Turning a knob on a robotic mower raises and lowers its cutter. This part turns the knob's rotation into height. The datum is the shaft's axis at the face of the boss on which the part turns; angles run anticlockwise from the mower's left, seen from above.

1. The shaft is 8 mm, with a flat 3 mm from its axis, which faces 90° at the middle of the turn. The flat ends in a step 20 mm up, which holds the part down.
2. The cutter rests with up to 14 N on a round finger, 5 mm across, that points at the axis from −90° and ends at radius 17.2 mm. The finger's axis must travel from 16 to 56 mm up in 288° of anticlockwise turn.
3. Above 13 mm, stay within radius 25 mm.
4. A sprung 6 mm ball presses up from below at radius 25 mm, at −18°. It must hold nine settings, evenly spaced.
5. A fixed post, 4 mm across and 3 mm high, stands at radius 33 mm, at 180°, to end the turn both ways.
6. Hand torque is about 1 N m. There is no lubrication. 60,000 a year.

A helical ramp on a flat base does the whole job in one moulding. Acetal is chosen because the finger slides on it dry.

The ramp lies between radius 17.7 and 21.3 mm, under the finger and inside the 25 mm limit. Forty millimetres of rise over 288° makes a slope of about 22°, which the finger's weight could turn back, so the ball must hold it. The ramp runs 14° past each end of the turn, so the finger never reaches either end. The inner edge, where the slope is steepest, carries the finger first; the outer edge lies up to 0.09 mm clear of it until the inner one has worn. The ramp's wall thins from 3.6 mm at the foot to about 2.5 mm at the top, for draft.

Nine through holes of 4.6 mm, 36° apart in the 3 mm base, catch the ball every 5 mm of height. A lug out to radius 35 mm spans 65°, so each of its ends meets the post after 144° from the middle. At 1 N m it presses with 30 N.

The hub fills the 20 mm under the shaft's step. Its bore tapers to 8.01 mm at the top, where it centres the cam.

The model, in CadQuery:

```python
"""Height cam. A helical ramp on a base with the detent's holes and the lug that ends its turn.

Drawn at the middle of its turn. The face of the boss on which it turns is at z = 116, not 0; +X points to the mower's left.
"""

import math
import cadquery as cq

DEEP_DRAFT = 0.6
CUT_HEIGHT = 40
CUT_RANGE = (20, 60)
ARM_Z = 112
FINGER_R = 2.5
CAM_Z, CAM_R, CAM_TURN, CAM_STEPS, DETENT_R, DETENT_ANGLE = 116, (17.7, 21.3), 288, 8, 25, -18
DIMPLE_D = 4.6
CAM_STOP_R = 33
CAM_HUB_TOP = 136
SHAFT_D = 8
SHAFT_FLAT = 3


def slope(degrees):
    return math.tan(math.radians(degrees))


def turned(profile, angle=360):
    """A solid of revolution about an upright axis, from its (radius, z) profile."""
    return cq.Workplane("XZ").polyline(profile).close().revolve(angle, (0, 0), (0, 1))


def post(d, z0, z1, draft=DEEP_DRAFT):
    """A round post or core pin that is d across at z0 and narrows by its draft toward z1."""
    return turned([(0, z0), (d / 2, z0), (d / 2 - abs(z1 - z0) * slope(draft), z1), (0, z1)])


def flatted(d, flat, z0, z1, draft=0):
    """A round with one flat, which faces +Y."""
    beyond = (
        cq.Workplane("YZ")
        .polyline([(flat, z0), (flat - abs(z1 - z0) * slope(draft), z1), (d, z1), (d, z0)])
        .close()
        .extrude(d, both=True)
    )
    return post(d, z0, z1, draft=draft).cut(beyond)


def cam_height(angle):
    """The top of the ramp at an angle from the front; the round finger touches it a little uphill."""
    rise = (CUT_RANGE[1] - CUT_RANGE[0]) / CAM_TURN
    return CUT_HEIGHT + ARM_Z - FINGER_R * math.hypot(1, math.degrees(rise) / CAM_R[0]) - rise * angle


reach, base = CAM_TURN / 2 + 14, CAM_Z + 3


def spoke(angle):
    lean = -0.8 * angle / reach  # the draft of the ramp's two ends
    high = cam_height(angle + math.degrees(lean / CAM_R[0]))
    points = [
        (CAM_R[0] - 3, 0, base - 2),
        (CAM_R[1] + 3, 0, base - 2),
        (CAM_R[1] + 3, lean, high),
        (CAM_R[0] - 3, lean, high),
    ]
    wire = cq.Wire.makePolygon([cq.Vector(*p) for p in points], close=True)
    return wire.moved(cq.Location(cq.Vector(0, 0, 0), cq.Vector(0, 0, 1), angle - 90))


lug = 180 - CAM_TURN / 2 - math.degrees(math.asin(2.05 / CAM_STOP_R))
stop = turned(
    [(27, CAM_Z), (CAM_STOP_R + 2, CAM_Z), (CAM_STOP_R + 2, base), (27, base)], 2 * lug
).rotate((0, 0, 0), (0, 0, 1), -lug)

dimples = (
    cq.Workplane("XY", origin=(0, 0, CAM_Z - 1))
    .polarArray(DETENT_R, DETENT_ANGLE - CAM_TURN / 2, CAM_TURN, CAM_STEPS + 1)
    .circle(DIMPLE_D / 2)
    .extrude(base + 1 - (CAM_Z - 1))
)

cam = (
    turned([(CAM_R[0], base - 1), (CAM_R[1], base - 1), (CAM_R[1] - 0.65, base + 60), (CAM_R[0] + 0.65, base + 60)])
    .intersect(cq.Workplane(obj=cq.Solid.makeLoft([spoke(reach * (k / 12 - 1)) for k in range(25)])))
    .union(post(2 * DETENT_R + 9, CAM_Z, base))
    .union(post(SHAFT_D + 5.4, base - 1, CAM_HUB_TOP))
    .union(stop)
    .cut(flatted(SHAFT_D + 0.45, SHAFT_FLAT + 0.25, CAM_Z - 1, CAM_HUB_TOP + 1, DEEP_DRAFT))
    .cut(dimples)
)

result = cam
```
